The robot needs a cover plate that carries two scrubbing brushes with their motors and keeps the spray in. Datum: the floor, midway between the brush axes, y rearward.

The axes are at x = ±165. The motors stand on top at z = 58, each with a 60 mm pilot and four M8 screws, put in from below, on a 100 mm circle; peak torque is 35 N m. Below, the brush backs are 310 mm across, with their tops at z = 42, and the drive hubs' flanges, 96 mm across, reach z = 49.

A lifting yoke is welded on top over x = ±70, y = -55 to +110. Its two M8 nuts hang down at x = 0, y = ±36. Water nozzles with M6 threads enter at x = ±165, y = 82. Rubber blades are clamped round the front and both sides with M5 studs at z = 38. Used water must leave rearward. It is wet with detergent all day. 200 a year.

A shallow tray, upside down, does both jobs: its top carries the motors and its walls hold the blades. It is 3 mm stainless 304, laser-cut and bent. The underside is at z = 55, 6 mm above the hubs' flanges. The motor screws' heads hang over the flanges' rims, so they must be button heads: these are 4.4 mm high and leave 1.6 mm, while cap heads of 8 mm would strike the hubs.

The deck is 666 mm wide and runs from y = -168 to +162, which leaves 10 mm between the brush backs and the walls. The walls come down to z = 25, and the rubber goes on from there toward the floor. There is no rear wall, so the water runs out behind. The front corners are left open by 12 mm so that the flanges fold freely. Left so, they would let spray out, through the top and between the ends of the blades. A piece of 12 mm square bar, 33 mm long and also of stainless 304, therefore fills each, welded in after bending. Its seam runs round the inside, so that the walls stay flat for the blades. It closes the corner only down to z = 25. Below that, a front blade 650 mm long would leave 8 mm open between each of its ends and the side blade, so the front blade's designer is asked to make it 672 mm long, to cover the front ends of the 3 mm side blades. The model below has the corner bars, but none of the blades.

At peak torque each motor screw takes 35 / (4 × 0.05) = 175 N, little for M8. The nozzle holes are tapped M6. Two 22 mm holes clear the yoke's nuts and leave room for a socket. Three stud holes in each side and four in front hold the blades.

CAD program (CadQuery, mm):

```python
"""Deck. The floor is z = 0; the brush axes, the brief's y = 0, are at y = 310 here."""

import cadquery as cq

SIDES = (1, -1)
YOKE_Z = 58
DECK_PIVOT_Y = 395
LIFT_REACH = 85
BEAM_PITCH = 72
BRUSH_X = 165
BRUSH_Y = DECK_PIVOT_Y - LIFT_REACH
DECK_T, DECK_X, DECK_Y, DECK_SKIRT = 3, 333, (142, 472), 25
BEND_R = 4  # inside radius
BRUSH_PCD = 100
BRUSH_PILOT = 60
NOZZLE_R = 82
BLADE_SCREW_Z = 38
SIDE_SCREWS = (-130, 0, 130)
GUARD_SCREWS = (-285, -95, 95, 285)
CLEAR = {3: 3.4, 4: 4.5, 5: 5.5, 6: 6.6, 8: 9, 10: 11}  # clearance holes

DECK_MIDDLE = sum(DECK_Y) / 2

drop, relief = YOKE_Z - DECK_SKIRT, 3 * DECK_T + 3


def block(width, y0, y1, height, r, edges):
    """A block that stands on the skirt's lower edge, centred in x, with its bends rounded."""
    return (
        cq.Workplane("XY", origin=(0, y0, DECK_SKIRT))
        .box(width, y1 - y0, height, centered=(True, False, False))
        .edges(edges)
        .fillet(r)
    )


# top and side skirts
side_bends = "|Y and >Z"
channel = block(2 * DECK_X, DECK_Y[0] + relief, DECK_Y[1], drop, BEND_R + DECK_T, side_bends).cut(
    block(2 * (DECK_X - DECK_T), DECK_Y[0] + relief, DECK_Y[1], drop - DECK_T, BEND_R, side_bends)
)

# front skirt
front_bend = "|X and >Z and <Y"
front_width = 2 * (DECK_X - relief)
front = block(front_width, DECK_Y[0], DECK_MIDDLE, drop, BEND_R + DECK_T, front_bend).cut(
    block(front_width, DECK_Y[0] + DECK_T, DECK_MIDDLE, drop - DECK_T, BEND_R, front_bend)
)

# square bar, welded into each front corner after bending
bars = (
    cq.Workplane("XY", origin=(0, DECK_Y[0] + relief / 2, DECK_SKIRT))
    .pushPoints([(s * (DECK_X - relief / 2), 0) for s in SIDES])
    .rect(relief, relief)
    .extrude(drop)
)

deck = channel.union(front).union(bars)

for s in SIDES:
    deck = (
        deck.copyWorkplane(cq.Workplane("XY", origin=(s * BRUSH_X, BRUSH_Y, YOKE_Z)))
        .pushPoints([(0, 0)])
        .hole(BRUSH_PILOT + 0.3, 5)
        .polarArray(BRUSH_PCD / 2, 45, 360, 4)
        .hole(CLEAR[8], 5)
        .pushPoints([(0, NOZZLE_R)])
        .hole(6, 5)
    )

deck = (
    deck.copyWorkplane(cq.Workplane("XY", origin=(0, BRUSH_Y, YOKE_Z)))
    .pushPoints([(0, s * BEAM_PITCH / 2) for s in SIDES])
    .hole(22, 5)  # clear the yoke's nuts
)

side_screws = (
    cq.Workplane("YZ")
    .pushPoints([(DECK_MIDDLE + v, BLADE_SCREW_Z) for v in SIDE_SCREWS])
    .circle(5 / 2)
    .extrude(DECK_X + 5, both=True)
)
guard_screws = (
    cq.Workplane("XZ", origin=(0, DECK_Y[0], 0))
    .pushPoints([(u, BLADE_SCREW_Z) for u in GUARD_SCREWS])
    .circle(5 / 2)
    .extrude(5, both=True)
)

result = deck.cut(side_screws).cut(guard_screws)
```
